A small camera drone has a bright trim band round its black nose, which also holds the two headlamps. Design that band. Datum: the nose tip at the hood's lower rim; y runs rearward, z up, x from the centreline.

- The hood's rim lies above at z 0, the chin's edge below at z -6.6. The outside must run flush between them, back to y 16, where the nose is about 48 wide.
- Two 3 mm lamps look forward at x ±18.4, z -3.2. Their flanges, 3.8 across and 1 thick, have their front faces at y 12.9.
- Two 1.7 mm screws join the shells at x ±20.6, y 23. The posts round them leave a gap from z -6.6 to -5.5, which may be used to hold the band.
- Loads: handling and light knocks; dry use.
- 100,000 a year.

The band follows a doubly curved nose, carries lamps and is needed 100,000 times, so I mould it in ABS and paint it silver. The wall is about 1.2 mm, open above and below, so the mould pulls straight down.

At each lamp I leave the nose solid. A 3.2 mm hole takes the lamp and flares forward by 7° a side as a small reflector. A 4 mm wide rebate behind it takes the flange, which stops against the seat at y 12.9. Nothing stands behind the flange, so a drop of glue keeps the lamp in. These holes run across the pull, so each needs a slide.

No separate fasteners are needed. From each lamp seat an ear 1.1 mm thick runs back into the gap between the posts, with a 1.9 mm hole for the shell screw. Closing the body clamps the band at both ears.

CAD program (build123d, mm):

```python
"""Nose strip. The silver band round the nose, with two lamp seats; its ears lie on the nose screws' posts.

The brief's datum, the nose tip at the hood's lower rim, lies here at (0, -69.5, 39); the axes run the same way.
"""

import math
from build123d import *

DRAFT, SHUT_OFF = 1.0, 3  # on walls; on notches where the mould's halves meet
WALL = 1.2
THIN = 1.1
CLEAR = 1.9
LAMP_HOLE = 3.2
FRONT_HINGE = (24, -35, 38)
LUG_BOTTOM = -7.2
RIM_Z = 39
CHIN_Z = FRONT_HINGE[2] + LUG_BOTTOM
HOOD_PLAN = [(0, 0), (0.27, 0.03), (0.54, 0.088), (0.76, 0.168), (0.9, 0.27), (0.985, 0.4), (1, 0.54), (0.94, 0.69), (0.78, 0.84), (0.48, 0.955), (0, 1)]
CHIN = [(RIM_Z, 29.3, -69.5, 4), (36, 28.7, -68.8, 4), (33, 27.6, -67.3, 4), (CHIN_Z, 25.6, -64.6, 4)]
CHIN_ROOM = [(RIM_Z + 1, 28.2, -68.4, 3), (36.3, 27.5, -67.6, 3), (33.6, 26.5, -66.3, 3), (CHIN_Z + WALL, 25.2, -64.2, 3)]
STRIP_END, STRIP_Z, NOSE_LAMP, NOSE_SCREW = -53.5, 32.4, (18.4, -56.6, 35.8), (20.6, -46.5)
AHEAD = Plane.XZ  # outlines in (x, z), heights along -y


def rect(x0, y0, x1, y1, r=0):
    return [(x0, y0, r), (x1, y0, r), (x1, y1, r), (x0, y1, r)]


def outline(points, inset=0.0):
    """A closed wire through corners (x, y) or (x, y, radius), set in by inset."""
    corners = [Vector(p[0], p[1]) for p in points]
    turn = math.copysign(1, sum(a.cross(b).Z for a, b in zip(corners, corners[1:] + corners[:1])))
    ends = []
    for k, p in enumerate(corners):
        a, b = (p - corners[k - 1]).normalized(), (corners[(k + 1) % len(corners)] - p).normalized()
        p += Vector(-a.Y - b.Y, a.X + b.X) * (turn * inset / (1 + a.dot(b)))
        radius = points[k][2] if len(points[k]) > 2 else 0
        if radius:
            radius = max(radius - inset * math.copysign(1, turn * a.cross(b).Z), 0.3)
            half = math.acos(a.dot(b)) / 2
            ends.append((p - a * radius * math.tan(half), p + (b - a).normalized() * radius * (1 / math.cos(half) - 1), p + b * radius * math.tan(half)))
        else:
            ends.append((p,))
    edges = []
    for here, there in zip(ends, ends[1:] + ends[:1]):
        edges += [Edge.make_three_point_arc(*here)] if len(here) == 3 else []
        edges.append(Edge.make_line(here[-1], there[0]))
    return Wire(edges)


def slab(points, start, end, draft=DRAFT, inset=0.0, on=Plane.XY):
    """An outline extruded from height start to end; it narrows toward end by the draft."""
    face, way = Face(on.offset(start) * outline(points, inset)), on.z_dir * (end - start)
    if not draft:
        return Solid.extrude(face, way)
    return Solid.extrude_taper(face if face.normal_at().dot(way) > 0 else -face, way, draft)


def bar(points, start, end, on=Plane.XY, inset=0.0):
    """An outline extruded without draft."""
    return slab(points, start, end, 0, inset, on)


def peg(at, d, start, end, draft=0.6, on=Plane.XY):
    """A round boss or hole of diameter d at height start; it narrows toward end by the draft."""
    base = Plane(on.from_local_coords((at[0], at[1], start)), on.x_dir, on.z_dir * math.copysign(1, end - start))
    length = abs(end - start)
    if not draft:
        return Solid.make_cylinder(d / 2, length, base)
    return Solid.make_cone(d / 2, d / 2 - length * math.tan(math.radians(draft)), length, base)


def hole(at, d, start, end, on=Plane.XY):
    return peg(at, d, start, end, 0, on)


def pair(*solids):
    """Features of the left side, and their mirror images."""
    return [*solids, *(s.mirror(Plane.YZ) for s in solids)]


def cut(*solids):
    add(list(solids), mode=Mode.SUBTRACT)


def keep(solid):
    add(solid, mode=Mode.INTERSECT)


def contours(rows):
    """A smooth solid through plan contours of the hood's shape."""
    plan = [*HOOD_PLAN, *((-u, v) for u, v in reversed(HOOD_PLAN[1:-1]))]
    steps = [0.0]
    for a, b in zip(plan[10:] + plan[:10], plan[11:] + plan[:11]):
        steps.append(steps[-1] + math.hypot(a[0] - b[0], 2.5 * (a[1] - b[1])))
    return Solid.make_loft([Wire([Edge.make_spline([Vector(u * half, nose + v * (tail - nose), z) for u, v in plan[10:] + plan[:10]], periodic=True, parameters=steps)])
                            for z, half, nose, tail in rows])


def strip_zone(gap=0.0):
    return slab(rect(-35, -80, 35, STRIP_END + 0.2 + gap), RIM_Z + 1, STRIP_Z, SHUT_OFF)


def lamp_bores():
    """The lamps' holes in the nose strip, each with a reflector cone."""
    x, y, z = NOSE_LAMP
    return pair(hole((x, z), LAMP_HOLE, -y, -y + 3, AHEAD) + peg((x, z), 8.7, -y + 25, -y + 2.5, 7, AHEAD))


x, y, z = NOSE_LAMP
sx, sy = NOSE_SCREW
with BuildPart() as part:
    add(contours(CHIN))
    keep(strip_zone())
    seats = pair(slab(rect(x - 2.7, -70, x + 9, y, 0.5), STRIP_Z - 1, RIM_Z + 2))
    cut(contours(CHIN_ROOM).cut(*seats))
    # ears, and a rebate for each lamp's flange
    add(pair(bar([(x - 2.6, y - 1), (x - 0.4, y - 1), (x + 0.6, STRIP_END), (sx + 2, sy - 1, 1), (sx + 2, sy + 2.2, 1), (sx - 2, sy + 2.2, 1), (x - 2.6, sy - 4, 1)], STRIP_Z, STRIP_Z + THIN)))
    cut(*pair(hole(NOSE_SCREW, CLEAR, STRIP_Z - 1, RIM_Z), bar([(x - 2, z - 2, 1.9), (x + 2, z - 2, 1.9), (x + 2.1, RIM_Z + 1), (x - 2.1, RIM_Z + 1)], -y, -y - 3, AHEAD)), *lamp_bores())

result = part.part
```
